Inside a robot's forearm, two small motors hang above the torch cable. Their plugs need shielding from spatter, and the cable's corrugated sleeve needs something to hold its end. One part should do both; 300 a year.

Datum: the roll axis and the forearm's inner wall, x forward, y left, z up. A 42 mm tube projects 14 mm from the wall. It carries the 18 mm torch cable with a thin sensor lead, and four leads that have to turn up to the plugs. The corrugated sleeve, 36 mm outside with small barbs and 28 mm inside, needs 14 mm of grip, from its end at x 50 to x 64.

The motor room opens downward in a flat ceiling at z 37, from x 25 to 114 and y −28 to 50. The plugs reach down to z 32. M4 threads, 10 deep, are in the ceiling at x 127, y −27 and 49. The side walls stand at y −41 and 47 at the rear, and at −39 and 58 by x 58. Eight M6 screw heads, 6 mm high, stand on the rear wall evenly on a 66 mm circle round the axis, the first 22.5° above the y axis, and beyond 39 mm from the axis that wall is 2 mm further forward. Everything turns together. The part goes in last, past the plugged-in leads.

A tube and a pan, joined by an opening for the leads, would need a mould with several slides. At 300 a year I print it in PA12 powder, with no tool and no draft.

The rear is a cup of 42.3 mm bore that slides nearly 14 mm over the tube. The front is a 36 mm socket, 14 deep, in which the sleeve's barbs grip. A lip of 33 mm bore between them stops the sleeve. As drawn it doesn't keep the torch cable and the sensor lead off the sleeve's edge, which stands 2.5 mm further in all round: the lip's bore must come down to 26 mm before the part is made.

The pan lies on top. It is open above and behind, so it slides forward-to-back under leads that are already plugged in. Its floor is 2.5 mm thick with its inner face at z 22, which leaves 10 mm under the plugs for the leads to bend. A slot 30 mm wide lets them up from the cup. The pan overlaps the ceiling's opening at the sides and front.

Two ears, 4 mm thick, take the M4 screws. The cup holds the rear, so two are enough.

The part in build123d (millimetres):

```python
"""Conduit socket. Holds the torch conduit, and its pan shuts the wrist motors, their plugs and their leads off from the arc.
Open above and behind, it slides onto the 42 mm tube once they are plugged in.
Here the forearm's inner wall is at x = 272 (FORK_FLOOR), not 0; y and z are as in the brief. SLEEVE is the tube, and CONDUIT the corrugated sleeve."""

import math
from build123d import *

LEAD = 0.5
CLEAR = {3: 3.4, 4: 4.5, 5: 5.5, 6: 6.6, 8: 9, 10: 11, 12: 13.5}
WAYS = {"+X": (1, 0, 0), "-X": (-1, 0, 0), "+Y": (0, 1, 0), "-Y": (0, -1, 0), "+Z": (0, 0, 1), "-Z": (0, 0, -1)}


def facing(way, x=0.0, y=0.0, z=0.0):
    """The plane through a point that looks that way. Its own x is the link's x, or its y if it looks along x."""
    return Plane((x, y, z), x_dir=(0, 1, 0) if "X" in way else (1, 0, 0), z_dir=WAYS[way])


def grid(us, vs):
    return tuple((u, v) for u in us for v in vs)


def box_corners(u0, u1, v0, v1, r):
    return (u0, v0, r), (u1, v0, r), (u1, v1, r), (u0, v1, r)


SLEEVE_D = 42
SLEEVE_BORE = 36
FORK_MID = 11
FORK_FLOOR = 272
CEILING, PAN_FLOOR, PAN_WALL, PAN_EAR = 37, 19.5, 2.5, 4  # the pan that shuts the motor room from below
PAN = ((FORK_FLOOR + 2.3, -35), (391, -35, 6), (391, 54, 6), (326, 54, 40), (FORK_FLOOR + 2.3, 43.5))
PAN_BOLTS = grid((399,), (FORK_MID - 38, FORK_MID + 38))
CONDUIT_D = 36
CONDUIT_START = 336
CONDUIT_GRIP = 14


def outline(corners, grow=0.0):
    """A flat outline through corners (u, v) or (u, v, radius), moved out by grow."""
    points = [Vector(*c[:2]) for c in corners]
    sense = math.copysign(1, sum(a.cross(b).Z for a, b in zip(points, points[1:] + points[:1])))
    bends = []
    for k, corner in enumerate(corners):
        a, b = (points[k] - points[k - 1]).normalized(), (points[(k + 1) % len(points)] - points[k]).normalized()
        turn = math.atan2(a.cross(b).Z, a.dot(b))
        out = (Vector(a.Y, -a.X) + Vector(b.Y, -b.X)).normalized() * sense
        at = points[k] + out * (grow / math.cos(turn / 2))
        r = max(corner[2] + grow * sense * math.copysign(1, turn), 1) if len(corner) > 2 else 0
        reach = r * abs(math.tan(turn / 2))
        bends.append((at - a * reach, at + (b - a) * (r * math.tan(abs(turn) / 4) / (2 * math.cos(turn / 2))), at + b * reach))
    edges = []
    for before, bend in zip(bends[-1:] + bends, bends):
        edges.append(Edge.make_line(before[2], bend[0]))
        if (bend[0] - bend[2]).length > 1e-6:
            edges.append(Edge.make_three_point_arc(*bend))
    face = Face(Wire(edges))
    return face if face.normal_at().Z > 0 else -face


def prism(plane, corners, height, grow=0.0, taper=0.0, edge=0.0):
    """An outline drawn out of its plane, with draft, and rounded at its far end."""
    with BuildPart() as part:
        extrude(plane * outline(corners, grow), height, plane.z_dir, taper=taper)
        if edge:
            fillet(part.faces().filter_by(plane).sort_by(Axis(plane.origin, plane.z_dir))[-1].edges(), edge)
    return part.part


def turned(profile, plane=Plane.XY):
    """A solid of revolution about the plane's normal. profile: (diameter, height) or (diameter, height, radius)."""
    face = Plane.XZ * outline([(p[0] / 2, *p[1:]) for p in profile])
    return plane * Solid.revolve(face, 360, Axis.Z)


def rod(plane, d, low, high, d_high=None):
    return turned([(0, low), (d, low), (d_high or d, high), (0, high)], plane)


def at_points(plane, points):
    return [plane.shift_origin(plane.from_local_coords(Vector(u, v))) for u, v in points]


def plain_holes(plane, points, d, depth):
    return [rod(p, d, -depth, 0) for p in at_points(plane, points)]


LEAD_BORE = SLEEVE_BORE - 3  # bore of the lip that stops the conduit

axis, back, stop, cup = facing("+X"), FORK_FLOOR + 0.3, CONDUIT_START - CONDUIT_GRIP, SLEEVE_D + 0.3
floor, slot = facing("+Z", z=PAN_FLOOR), 15
with BuildPart() as socket:
    add(turned([(0, back), (cup + 2 * PAN_WALL, back), (cup + 2 * PAN_WALL, stop), (SLEEVE_D, CONDUIT_START, 1), (0, CONDUIT_START)], axis))
    add(prism(floor.reverse(), box_corners(back, stop, -slot - PAN_WALL, slot + PAN_WALL, 1), 10))
    add([prism(floor, PAN, CEILING - PAN_FLOOR), prism(floor, box_corners(back, back + 10, -31, 31, 1), PAN_WALL)])
    add([prism(facing("+Z", x, y, CEILING - PAN_EAR), box_corners(-14, 5, -5, 5, 4), PAN_EAR) for x, y in PAN_BOLTS])
    add(prism(floor.offset(PAN_WALL), ((back - 3, PAN[0][1]), *PAN[1:-1], (back - 3, PAN[-1][1] - 1)), CEILING, -PAN_WALL), mode=Mode.SUBTRACT)
    add(turned([(0, back), (cup + 1, back), (cup, back + LEAD), (cup, stop - 6), (LEAD_BORE, stop - PAN_WALL), (LEAD_BORE, stop), (CONDUIT_D, stop), (CONDUIT_D, CONDUIT_START), (0, CONDUIT_START)], axis), mode=Mode.SUBTRACT)
    add(prism(facing("+Z", z=8), box_corners(back - 8, stop - 7, -slot, slot, 4), PAN_FLOOR), mode=Mode.SUBTRACT)
    add(plain_holes(facing("+Z", z=CEILING), PAN_BOLTS, CLEAR[4], PAN_EAR), mode=Mode.SUBTRACT)

result = socket.part
```
